- Keeps an O-ring in its gland inside an air valve, guides the stem that slides through the ring, and is the seat for the stem's return spring.
- Datum: the top of the gland. There the gland's mouth is 6.6 mm wide; above it the PBT-GF30 housing has a 7.7 mm bore up to 1.5, then opens to over 8 mm.
- Stem: 3.5 mm rod, put in from above, sliding 2.7 mm.
- Spring: 7.4 mm outside, 0.6 mm wire, standing at 1.5 and pressing down with 5 to 9 N.
- Air under the O-ring pushes up with 29 N at 15 bar, and 44 N at proof pressure.
- Never removed. 100,000 a year.

Air pushes this disc up harder than the spring holds it down, so it has to be fixed. There is no height for a thread or clip, and an ultrasonic weld fits in 1.5 mm. It is therefore moulded in the housing's resin, PBT-GF30.

The lower 0.6 mm is a nose of 7.1 mm. It covers the 6.6 mm mouth of the gland, bottoms on the ledge and leaves a trap for the melt. The upper 0.9 mm is 8.0 mm across, 0.15 mm a side more than the bore, and melts into it. Ignoring the spring's help, 44 N over π × 7.7 × 0.9 = 22 mm² is 2 MPa.

The hole is 3.7 mm: 0.2 mm of play guides the rod and leaves at most 0.2 mm on one side for the O-ring to creep into. A 0.4 mm chamfer at the top leads the stem's tip in. The hole is formed by one core pin, so no parting line touches the rod.

The model, in CadQuery:

```python
"""Bush. It shuts the stem's O-ring in, guides the rod and seats the spring."""

import cadquery as cq

LEAD = 0.4
STEM_RING = (3.5, 1.5)
SHEAR = 0.15
TRAP_W = 0.3
TRAP_L = 0.6
BUSH_D = 7.7
BUSH_T = 1.5
BUSH_PLAY = 0.2
ROD_D = STEM_RING[0]


def welded_disc(bore, thickness):
    """The nose that bottoms in the body and leaves the trap round it, and the shear step."""
    return (
        cq.Workplane("XY")
        .circle(bore / 2 - TRAP_W)
        .extrude(TRAP_L)
        .faces(">Z")
        .workplane()
        .circle(bore / 2 + SHEAR)
        .extrude(thickness - TRAP_L)
    )


bush = (
    welded_disc(BUSH_D, BUSH_T)
    .faces(">Z")
    .workplane()
    .hole(ROD_D + BUSH_PLAY)
    .faces(">Z")
    .edges(cq.selectors.RadiusNthSelector(0))
    .chamfer(LEAD)
)

result = bush
```
